The plate closes the front of a thumb socket on a soft robot hand and clamps the thumb's rubber root, which levers against it with up to 0.027 N m. Its datum is the top of its outer face, where the palm's flat side meets that face at 30°. The socket's front lies 2.5 mm behind and is 22 wide at the rim, curving in to the palm 30 down; it has an M2 thread 4.5 out and 19 down, and a stop 2.2 mm to the palm's side of the datum. The root is centred 9.5 out and 15 wide, its face 4.0 behind the datum plane at the rim and 2.6 behind it 6.4 down, where a flange stands 0.8 proud and 2 high. Five a year, wet, to 70 °C.

Because the root's face leans 12 degrees from the plate, a flat plate would touch only its lower end. A wedge on the inside fills the gap: 1.65 mm thick at the rim, about 0.7 mm where the flange begins and 14.6 mm wide. It stands 0.15 mm past the root's face, so the rubber is squeezed and the thumb sits without play. A groove 2.4 mm high clears the flange.

One M2 screw holds the plate. It could turn or slide on that alone, so a toe reaches 2 mm past the datum and comes up against the socket's stop. The plate would run out to a feather edge there, between its own face and the palm's side; cut off at 2 mm, it ends 1.1 mm thick.

The plate itself is 2.5 mm of printed resin, made with its outer face on the platform and the wedge upward.

CAD program (CadQuery, mm):

```python
"""Thumb plate. Closes the socket; its wedge bears on the thumb's root. The origin is the brief's datum; x points out of the outer face, y toward the palm, z up."""

import math
import cadquery as cq

FIT = 0.2  # play on each side between printed pieces
CLEAR_D = 2.4
FINGER_W = 15
ROOT_L = 8.5
FLANGE = 0.8
FLANGE_T = 2
THUMB_TURN, THUMB_TILT = 60, 12
CUP_H = 30
CUP_W = 22
CUP_BELLY = 0.6
PLATE_T, PLATE_TOE, PLATE_SEAM = 2.5, 2, 0.6  # the seam is the open line between plate and socket
PLATE_SPRING = 0.15  # the wedge stands proud by what the plate gives under the root's push
THUMB_AT = (-4.4, -9.5, 1.9)  # the thumb's origin
PLATE_SCREW = (-4.5, -19)
TOE_SLOPE = math.tan(math.radians(THUMB_TURN))

toe = PLATE_T * TOE_SLOPE
toe_gap = FIT / math.cos(math.radians(THUMB_TURN))
tilt = math.radians(THUMB_TILT)
root_end_x = THUMB_AT[0] + ROOT_L * math.sin(tilt)
root_end_z = THUMB_AT[2] - ROOT_L * math.cos(tilt)
root_rim = THUMB_AT[0] + THUMB_AT[2] * math.tan(tilt)

plate = (
    cq.Workplane("YZ")
    .moveTo(-CUP_W, 0)
    .bezier([(-CUP_W, -CUP_H * CUP_BELLY), (toe, -CUP_H)], includeCurrent=True)
    .lineTo(toe, 0)
    .close()
    .moveTo(*PLATE_SCREW)
    .circle(CLEAR_D / 2)
    .extrude(-PLATE_T)
    .edges("<X")
    .edges("%BEZIER")
    .chamfer(PLATE_SEAM)
)

# The toe: sloped along the palm's side, then cut blunt
toe_waste = (
    cq.Workplane("XY")
    .polyline([
        (1, -toe_gap - TOE_SLOPE),
        (-(PLATE_TOE + toe_gap) / TOE_SLOPE, PLATE_TOE),
        (-PLATE_T - 1, PLATE_TOE),
        (-PLATE_T - 1, toe + 1),
        (1, toe + 1),
    ])
    .close()
    .extrude(CUP_H + 1, both=True)
)

wedge = (
    cq.Workplane("XZ", origin=(0, THUMB_AT[1], 0))
    .polyline([
        (-PLATE_T, 0),
        (root_rim - PLATE_SPRING, 0),
        (root_end_x - PLATE_SPRING, root_end_z),
        (-PLATE_T, root_end_z),
    ])
    .close()
    .extrude(FINGER_W / 2 - FIT, both=True)
)

# The groove for the root's flange
groove = (
    cq.Workplane("XY")
    .box(2 * (FLANGE + FIT), FINGER_W, FLANGE_T + 2 * FIT, centered=(True, True, False))
    .translate((0, 0, -ROOT_L - FIT))
    .rotate((0, 0, 0), (0, 1, 0), -THUMB_TILT)
    .translate(THUMB_AT)
)

result = plate.cut(toe_waste).union(wedge).cut(groove)
```
